We need a lid for the control box at the foot of a table-top robot. Take the middle of the box's rim as origin. The box measures 250 x 98 mm outside, with 5 mm corners and 3 mm walls, and has pilot holes for 2.9 mm thread-forming screws at (±120, ±44), in posts 8 mm across.

The lid carries a stop button for a 22 mm panel hole at (100, -4), which people will hit hard with a flat hand. The robot's head cable comes through at (70, 36) in a rubber grommet made for a 10 mm hole in a 3 mm wall. Two voltage converters stand below, centred on (-88, -6) and (-50, -6), each 34 x 52 mm; their tops are 23 mm under the rim and need to lose heat upward. Dry classroom use. 20 a year.

A flat plate does most of this job, and the grommet settles its thickness at 3 mm. I print it in PETG, lying flat, so it needs no supports; at 20 a year a mould would never pay.

The outline follows the box, 250 x 98 mm with 5 mm corners, and the upper rim gets a 0.8 mm chamfer because hands come down on it. The button's hole is 22.3 mm. It lies 25 mm from the end of the lid, but the plate still spans 92 mm between the long walls. At 3 mm throughout it would be too weak there: a slap of 300 N bends 3 mm of PETG (2000 MPa) by some 3 mm, and repeated blows can crack it round the hole. So the lid has a pad 3 mm thick on its underside, from x = 78 to 120 and y = -38 to 38, with the button's hole through it. At 6 mm the plate is eight times as stiff there and takes a quarter of the stress from the same bending moment. Were it 6 mm right up to the walls, the slap would bend it by 3 / 8 = 0.4 mm; the pad stops short of them, so I reckon with up to 1 mm. A 22 mm button can still clamp it, and the pad clears the grommet, walls and posts. Printed top face down, the lid still needs no supports. Four 3.3 mm holes clear the screws.

For the heat I cut six slots, 4 mm wide and 40 mm long, at 12 mm steps from x = -100 to -36. They lie right over both converters, so warm air rises straight out. The 8 mm bars between them keep that end stiff.

The part in FreeCAD (millimetres):

```python
"""Box lid, drawn where it sits on the robot: the middle of the box's rim is at (0, -88, 58)."""

import FreeCAD as App
import Part
from FreeCAD import Vector

BOTH = (-1, 1)
USUAL = (3.3, 6.2, 2.3)
BOX_X, BOX_Y, BOX_TOP, BOX_WALL = 125, (-137, -39), 58, 3
LID_SCREWS = [(x * 120, y) for x in BOTH for y in (-44, -132)]
STOP_AT = (100, -92)
STOP_PAD_X, STOP_PAD_Y, STOP_PAD_T = (78, 120), (-126, -50), 3  # stiffens the plate under the stop button
HEAD_CABLE_AT = (70, -52)
LID_HOLE = 10


def rod(d, at, start, end):
    """A cylinder along z at a point (x, y), from start to end."""
    return Part.makeCylinder(d / 2, end - start, Vector(at[0], at[1], start))


def block(xs, ys, zs, r=0):
    """A box between limits, its edges along z rounded by r."""
    box = Part.makeBox(xs[1] - xs[0], ys[1] - ys[0], zs[1] - zs[0], Vector(xs[0], ys[0], zs[0]))
    if r:
        box = box.makeFillet(r, [e for e in box.Edges if e.BoundBox.ZLength > 1])
    return box


part = block((-BOX_X, BOX_X), BOX_Y, (BOX_TOP, BOX_TOP + BOX_WALL), 5)
part = part.makeChamfer(0.8, [e for e in part.Edges if abs(e.CenterOfMass.z - BOX_TOP - BOX_WALL) < 0.01])
part = part.fuse(block(STOP_PAD_X, STOP_PAD_Y, (BOX_TOP - STOP_PAD_T, BOX_TOP))).removeSplitter()

cuts = []
for d, holes in ((USUAL[0], LID_SCREWS), (22.3, [STOP_AT]), (LID_HOLE, [HEAD_CABLE_AT])):
    cuts += [rod(d, at, BOX_TOP - STOP_PAD_T, BOX_TOP + BOX_WALL) for at in holes]
for k in range(6):
    cuts.append(block((-100 + 12 * k, -96 + 12 * k), (-115, -75), (BOX_TOP, BOX_TOP + BOX_WALL), 1.5))

result = part.cut(cuts).removeSplitter()
Part.show(result)
```
